Two curved cover panels on a toy robot arm meet edge to edge, and at each end of the pair something must tie them together. One cross-shaped axle stands 8 mm out of each panel there; the two are parallel, 8 mm apart, 4.75 mm across with 1.8 mm ribs, and their ribs lie along and square to the line between them. Two identical ties sit one behind the other on each pair of axles, at four places per arm, which makes 160,000 a year. They carry only the pull of fingers, must push on and come off by hand, and should read as metal; other trim begins 8 mm beyond each axle's centre. At the two places towards the elbow, a beam also begins 0.4 mm past the axles' ends.

Two ties share 8 mm of axle, so each is 3.8 mm thick and the pair leaves 0.4 mm of play. The outline is the smallest simple one round two holes: a slot shape 15.4 by 7.4 mm, with 1.3 mm of wall outside the ribs' tips. It stays well inside the 8 mm to the next trim.

The holes do two jobs. Their flanks are 1.82 mm wide and slide on the 1.8 mm ribs, which keeps the panels in line. Their tips grip at 4.72 mm over the middle 2 mm only, then open towards both faces, so a child can push the tie on and pull it off. Towards the elbow the beam is in the way, so there the pair of panels comes off the arm first, ties and all.

At 160,000 a year it is injection moulded in ABS, which takes silver paint well. Both holes must be plugged while it is sprayed: a coat of 0.02 mm on each wall would take 0.04 mm, so the flanks, with 0.02 mm to spare, would jam, and the tips' interference would grow from 0.03 to 0.07 mm. The tool parts through the middle, and the sides draft away from there both ways, so either face can go outward.

The part in build123d (millimetres):

```python
"""Silver thin beam 2."""

import math
from collections import namedtuple
from functools import cache
from itertools import combinations
from build123d import *

M = 8  # one module: the hole pitch
BEAM_W, BEAM_T, THIN_T = 7.4, 7.8, 3.8
HOLE_D, SINK_D, SINK_FLOOR = 4.9, 6.2, 3.1  # pin hole, its counterbore, and the counterbore's floor from the middle
POCKET_R, POCKET_W, POCKET_WEB = 3.42, 5.1, 2  # core-outs between the holes
CROSS_D, CROSS_RIB = 4.72, 1.82  # cross hole: the flanks slide and drive; the tips grip on a short land, about 10 N
CROSS_LAND, CROSS_MOUTH = 1, 4.85  # half of that land, and the size that the tips open to
DRAFT = 0.6
STRUT_BEND = math.degrees(math.atan2(4, 3))  # the 3-4-5 bend
JAW_KNEE = 3 * math.sqrt(0.5)  # modules that the jaw beam's slanted part covers each way
LONG_WORM = 5
RING_R = 80
RING_HOLES = 6
TABLE_LIFT = 1  # the turntable is this much over two modules high, so that the ring clears the base when it tilts in its play
PLACARD_LUG = (-12, -7.4)
LOUVRE_LUGS = (1.5, 3.5)
HUB_PINS = 2.5
X, Y, Z = Vector(1, 0, 0), Vector(0, 1, 0), Vector(0, 0, 1)
Port = namedtuple("Port", "kind at axis length", defaults=(Z, 1))


def row(count, start=(0, 0, 0), step=X):
    return [Vector(start) + step * k for k in range(count)]


def holes(points, axis=Z, kind="hole", length=1):
    return [Port(kind, Vector(p), axis, length) for p in points]


def bent_ports(points):
    return holes(points[1:-1]) + holes([points[0], points[-1]], kind="cross")


def frame_ports(long, wide):
    """Along the sides, holes through the face and through the side take turns; a short end has three through its side."""
    a, b = long // 2, wide // 2
    ports = []
    for s in (1, -1):
        ports += holes([(x, s * b, 0) for x in range(-a, a + 1, 2)])
        ports += holes([(x, s * b, 0) for x in range(1 - a, a, 2)], Y * s, "side hole")
        ports += holes([(s * a, y, 0) for y in range(1 - b, b, 1 if wide == 5 else 2)], X * s, "side hole")
        ports += holes([(s * a, y, 0) for y in range(2 - b, b, 2) if wide > 5])
    return ports


def panel_sockets(end):
    return holes([(end, 0, 0), (end, -2, 1)], X * math.copysign(1, end), "socket")


def ring_point(angle):
    return X.rotate(Axis.Z, angle) * (RING_R / M)


STRUT_WAY = X.rotate(Axis.Z, STRUT_BEND)
STRUT_HOLES = row(4, (-3, 0, 0)) + row(5, STRUT_WAY, STRUT_WAY)
JAW_HOLES = row(7) + row(3, (6 + JAW_KNEE, JAW_KNEE, 0), Y)
CROSS = [Port("cross", Vector())]
HALF_CROSS = [Port("cross", Vector(), Z, 0.5)]
EYE = [Port("hole", Vector())]
AROUND = [X, Y, -X, -Y]
PORTS = {
    **{f"beam {n}": holes(row(n)) for n in (2, 3, 5, 7, 9, 11, 13, 15)},
    **{f"two-way beam {n}": holes(row(n)[::2]) + holes(row(n)[1::2], Y) for n in (3, 5, 7, 9, 11, 13, 15)},
    **{f"axle {n}": [Port("axle", Vector(), Z, n)] for n in range(2, 12)},
    "stiff axle 7": [Port("axle", Vector(), Z, 7)],
    **{f"gear {n}": CROSS for n in (11, 12, 16, 18, 20, 24)},
    "gear 40": CROSS + holes(AROUND),
    "thin beam 2": holes(row(2), kind="cross", length=0.5),
    "thin beam 5": holes(row(5), length=0.5),
    "angle beam": holes(row(5) + row(2, Y, Y)),
    "short angle beam": holes(row(3) + [Y]),
    "hanger beam": holes(row(4) + [Y]),
    "toe beam": holes(row(6) + [Y]),
    "stop beam": holes(row(16, X * 2, -X)),
    "step beam": holes(row(5) + row(2, Y, Y) + row(2, (-1, 2, 0), -X)),
    "strut": bent_ports(STRUT_HOLES),
    "jaw beam": bent_ports(JAW_HOLES),
    "frame 5x7": frame_ports(7, 5),
    "frame 7x11": frame_ports(11, 7),
    "H frame": holes([(x, 0, 0) for x in (-2, -1, 1, 2)]) + [Port("bearing hole", Vector())] + [Port("side hole", Vector(2 * s, y, 0), X * s) for s in (1, -1) for y in (1, -1)],
    "cross block": EYE + [Port("cross", X, Y)],
    "end connector": EYE + [Port("socket", X, X)],
    "line connector": EYE + [Port("socket", w, w) for w in (X, -X)],
    "corner connector": EYE + [Port("socket", w, w) for w in (X, Y)],
    "stub eye": EYE + [Port("axle", X, X)],
    "long stub eye": CROSS + [Port("axle", X * 1.5, X, 2)],
    "axle eye": EYE + [Port("axle", w, w) for w in (X, -X)],
    "joiner 2": [Port("cross", Vector(), Z, 2)],
    "joiner 3": [Port("cross", Vector(), Z, 3)],
    "pipe elbow": [Port("socket", w, w) for w in (X, Y)],
    "bush": CROSS, "half bush": HALF_CROSS, "tube": EYE,
    "pin": [Port("pin", Vector(), Z, 2)],
    "long pin": [Port("pin", Z / 2, Z, 3)],
    "axle pin": [Port("pin", -Z / 2), Port("axle", Z / 2)],
    "worm": [Port("cross", Vector(), Z, 2)],
    "long worm": [Port("cross", Vector(), Z, LONG_WORM)],
    "worm wheel": CROSS, "bevel 12": HALF_CROSS, "bevel 20": HALF_CROSS, "six-hole wheel": HALF_CROSS,
    "ring quarter": holes([(7, 7, 0)] + [ring_point(45 + s * k * RING_HOLES) for s in (1, -1) for k in range(1, 7)])
    + holes([ring_point(0) - Z / 4, ring_point(90) + Z / 4], kind="cross", length=0.5),
    "turntable ring": [Port("side hole", Vector(2 * s, y, -1), X * s) for s in (1, -1) for y in (-1, 0, 1)],
    "turntable top": [Port("side hole", Vector(2 * s, y, 1 + TABLE_LIFT / M), X * s) for s in (1, -1) for y in (-1, 0, 1)],
    "curved panel 7": holes([(2, 0, 0), (-2, 0, 0)]) + panel_sockets(3) + panel_sockets(-3),
    "curved panel 11": holes([(x, -2, 1) for x in (-3, -1, 1, 3)] + [(x, 0, 0) for x in (-4, -3, -2, 2, 3, 4)]) + panel_sockets(5) + panel_sockets(-5),
    "left fairing": holes([(1.5, 0, 0)]) + holes([(0.5, 0, 0), (0.5, -2, 1)], -X, "socket") + holes([(3.5, -2, 1)], -Y, "side hole"),
    "right fairing": holes([(-1.5, 0, 0)]) + holes([(-0.5, 0, 0), (-0.5, -2, 1)], X, "socket") + holes([(-3.5, -2, 1)], -Y, "side hole"),
    "edge cap": CROSS, "side cap": CROSS,
    "flat panel": holes([(x, y, 0) for x in (-2.5, 1.5) for y in (1, -1)]) + [Port("side hole", Vector(x, s, 0), Y * s) for x in (-1.5, 2.5) for s in (1, -1)]
    + [Port("side hole", Vector(2.5, 0, 0), X)],
    "louvre": [Port("side hole", Vector(2 * s, y, 0), X * s) for s in (1, -1) for y in LOUVRE_LUGS],
    "arch": holes([(0, 0, 0), (4, 0, 0)]),
    "top cover": holes([(2, 1, -0.5), (2, -1, -0.5)], kind="peg"),
    "nose tile": holes([(1, 0, -0.5), (-1, 0, -0.5)], kind="peg"),
    "grille tile": holes([-Z / 2], kind="peg"), "oval tile": holes([-Z / 2], kind="peg"),
    "deck plate": holes([(-2.5, 2, -0.5), (-0.5, -2, -0.5), (1.5, 2, -0.5)], kind="peg"),
    "placard tile": [Port("cross", Vector(0, *PLACARD_LUG) / M, X)],
    "motor nose": holes([X - Z / 2, -X - Z / 2]) + holes([Y - Z / 2, -Y - Z / 2], kind="side hole"),
    "motor socket": [Port("socket", -Z / 2)],
    "hub tray": [Port("side hole", Vector(x, 2 * s, -1), Y * s) for x in (HUB_PINS, -HUB_PINS) for s in (1, -1)],
    "hub lid": holes([(1.5, 0, 2), (-0.5, 0, 2)], kind="peg"),
}


def lean(depth):
    return depth * math.tan(math.radians(DRAFT))


def turned(profile):
    """A body of revolution about Z from its (radius, z) profile."""
    with BuildPart() as body:
        with BuildSketch(Plane.XZ):
            Polygon(*profile, align=None)
        revolve(axis=Axis.Z)
    return body.part


def mirrored(half):
    """A profile that is the same below z = 0 as above, from the axis round to the axis."""
    return [(0, -half[-1][1]), *[(r, -z) for r, z in reversed(half) if z], *half, (0, half[-1][1])]


@cache
def cross_section(across, rib):
    with BuildSketch() as section:
        Rectangle(M, rib)
        Rectangle(rib, M)
        Circle(across / 2, mode=Mode.INTERSECT)
    return section.sketch


@cache
def cutter(kind, length, drafted=False):
    """The room that a port takes out of an element, about Z."""
    r, sink, half = HOLE_D / 2, SINK_D / 2, length * M / 2
    if kind == "hole" and length < 1:
        return turned(mirrored([(r, 0), (r, half - 0.4), (r + 0.4, half)]))
    if kind == "hole":
        return turned(mirrored([(r, 0), (r + lean(SINK_FLOOR), SINK_FLOOR), (sink, SINK_FLOOR), (sink + lean(1), half)]))
    if kind == "side hole":
        deep, mouth = (r - lean(SINK_FLOOR), r + lean(half)) if drafted else (r, r + lean(SINK_FLOOR))
        return turned([(0, -half), (deep, -half), (mouth, SINK_FLOOR), (sink, SINK_FLOOR), (sink, half), (0, half)])
    if kind == "bearing hole":
        return turned(mirrored([(r, 0), (r + lean(half), half)]))
    grip, mouth = CROSS_D / 2, CROSS_MOUTH / 2
    land = {2: 2 * CROSS_LAND, 3: M / 2 + 2 * CROSS_LAND}.get(length, CROSS_LAND)  # a joiner's reaches the ends of two axles
    tips = [(0, -half), (grip, -half), (grip, 2.5 * CROSS_LAND - half), (mouth, half), (0, half)] if kind == "socket" else mirrored([(grip, land), (mouth, half)])
    with BuildPart() as room:
        if drafted and kind == "cross" and length == 1:  # the draft opens it from its waist
            extrude(cross_section(CROSS_D, CROSS_RIB), amount=half, both=True, taper=-DRAFT)
        else:
            extrude(cross_section(M, CROSS_RIB), amount=half, both=True)
            add(Rot(0, 0, 45) * turned(tips), mode=Mode.INTERSECT)
    return room.part


def seat(port):
    """The place of a port's middle, with Z along it and the cross square to the element."""
    return Plane(port.at * M, x_dir=Z if abs(port.axis.Z) < 0.5 else X, z_dir=port.axis).location


def cutters(shape, drafted=False):
    return [seat(p) * cutter(p.kind, p.length, drafted) for p in PORTS[shape] if p.kind not in ("pin", "axle", "peg")]


@cache
def core_out():
    """The waisted pockets, one in each face, between two pin holes that lie along X. They open into the counterbores"""
    with BuildSketch() as waist:
        Rectangle(M / 2, POCKET_W)
        with GridLocations(M, 0, 2, 1):
            Circle(POCKET_R, mode=Mode.SUBTRACT)
    with BuildPart() as pockets:
        for s in (1, -1):
            with BuildSketch(Plane((0, 0, s * M / 2), x_dir=X, z_dir=-Z * s)):
                Rectangle(M / 2 + 2, POCKET_W + 0.1)
            extrude(amount=M / 2 - SINK_FLOOR, taper=DRAFT)
            with BuildSketch(Plane((0, 0, s * SINK_FLOOR), x_dir=X, z_dir=-Z * s)):
                add(waist.sketch)
            extrude(amount=SINK_FLOOR - POCKET_WEB / 2, taper=DRAFT)
    return pockets.part


def core_outs(shape):
    ports = [p for p in PORTS[shape] if p.kind == "hole" and p.axis == Z and p.length == 1]
    pairs = [(a.at, b.at) for a, b in combinations(ports, 2) if abs((a.at - b.at).length - 1) < 0.01]
    return [Plane((a + b) * M / 2, x_dir=b - a, z_dir=Z).location * core_out() for a, b in pairs]


def beam(shape, corners, thick=BEAM_T):
    """A beam whose middle line runs through the corners."""
    with BuildPart() as part:
        with BuildSketch():
            for a, b in zip(corners, corners[1:]):
                SlotCenterPoint((Vector(a) + Vector(b)) * M / 2, Vector(b) * M, BEAM_W)
        extrude(amount=thick / 2, both=True, taper=DRAFT)
        add(cutters(shape, drafted=True) + core_outs(shape), mode=Mode.SUBTRACT)
    return part.part


shape = "thin beam 2"
thick = THIN_T

result = beam(shape, [(0, 0), (max(p.at.X for p in PORTS[shape]), 0)], thick)
```
